A belt drive lies on each side of a welding robot's wrist fork and needs a cover. Positions in mm from the wrist axis and the fork's flat face.

- Fork face: 275 × 90 with round ends, 45 mm radius about the wrist axis at the front.
- M4 threads: 40.5 ahead, 225.5 behind, and pairs 39.5 to either side at 22, 92.5 and 163 behind.
- Tallest parts inside: pulley hubs up to Ø17, 21 high, on the wrist axis and 105 or 166 behind it.
- Lower parts: a ring Ø62 round the wrist axis, 7 high with its screws; motor plates 66 × 50, 6 high.
- Weld spatter, heat from the seam, knocks against fixtures.
- Dust must stay out; liquid gasket is allowed.
- It comes off when a belt or motor is changed.
- Two per robot, 800 a year.

Spatter would burn into plastic, and a drawn steel cover needs dies that 800 a year hardly repay. A sand casting in aluminium needs only a pattern. The shape is symmetrical about its long axis, so one pattern serves both sides.

A 6 mm rim follows the fork's outline and is faced flat for the gasket. On it stands a dome that reaches 26 mm from the fork's face. Its top is 3.5 mm thick, which leaves 22.5 mm inside and 1.5 mm above the pulley hubs.

The side screws sit 39.5 mm out, but the dome is 41 mm wide to each side to make room within. So it is scalloped round each screw, with 3.5 mm of wall behind; elsewhere the sides are 7 mm thick and stand knocks. Counterbores give the heads flat seats. The crown has a 16 mm radius, so fixtures glance off, and the walls have draft to leave the sand.

CAD program (CadQuery, mm):

```python
"""Wrist cover."""

import math
import cadquery as cq

CLEAR = {3: 3.4, 4: 4.5, 5: 5.5, 6: 6.6, 8: 9, 10: 11, 12: 14}  # clearance holes
DRAFT = math.tan(math.radians(1.2))


def grid(xs, ys):
    return [(x, y) for x in xs for y in ys]


FORK_R = 45
FORK_SPAN = 185
COVER_SPOTS = [(40.5, 0), (-FORK_SPAN - 40.5, 0), *grid((-22, -FORK_SPAN / 2, 22 - FORK_SPAN), (-39.5, 39.5))]
COVER_RIM, COVER_H, COVER_DOME, COVER_CROWN, SCALLOP_R = 6, 26, 41, 16, 4.4  # the screws sit in scallops of the dome
COVER_WALL, COVER_ROOM, ROOM_CROWN = 3.5, 34, 9


def stadium(r, z0, z1):
    """A drafted stadium from z0 to z1, with end radius r at z = 0."""
    r0, r1 = (r - z * DRAFT * 1.5 for z in (z0, z1))
    return (
        cq.Workplane("XY", origin=(-FORK_SPAN / 2, 0, z0))
        .slot2D(FORK_SPAN + 2 * r0, 2 * r0)
        .workplane(offset=z1 - z0)
        .slot2D(FORK_SPAN + 2 * r1, 2 * r1)
        .loft()
    )


def scallops(body, z, r):
    """A drafted cut round each of the cover's screws, from z upward."""
    tool = (
        cq.Workplane("XZ")
        .polyline([(0, z), (r, z), (r + COVER_H * DRAFT * 1.5, COVER_H + 1), (0, COVER_H + 1)])
        .close()
        .revolve(360, (0, 0), (0, 1))
    )
    for x, y in COVER_SPOTS:
        body = body.cut(tool.translate((x, y, 0)))
    return body


room = stadium(COVER_ROOM, -4, COVER_H - COVER_WALL).edges(">Z").fillet(ROOM_CROWN)
room = scallops(room, -5, SCALLOP_R + COVER_WALL)

cover = stadium(FORK_R, 0, COVER_RIM).edges(">Z").fillet(2)
cover = cover.union(stadium(COVER_DOME, 2, COVER_H)).edges(">Z").fillet(COVER_CROWN)
rim = cover.faces("|Z").faces(">Z[1]").val()
cover = cover.newObject(rim.innerWires()[0].Edges()).fillet(1.5)
cover = scallops(cover, COVER_RIM, SCALLOP_R).cut(room)

result = (
    cover.copyWorkplane(cq.Workplane("XY", origin=(0, 0, COVER_RIM + 2)))
    .pushPoints(COVER_SPOTS)
    .cboreHole(CLEAR[4], 8, 3)
)
```
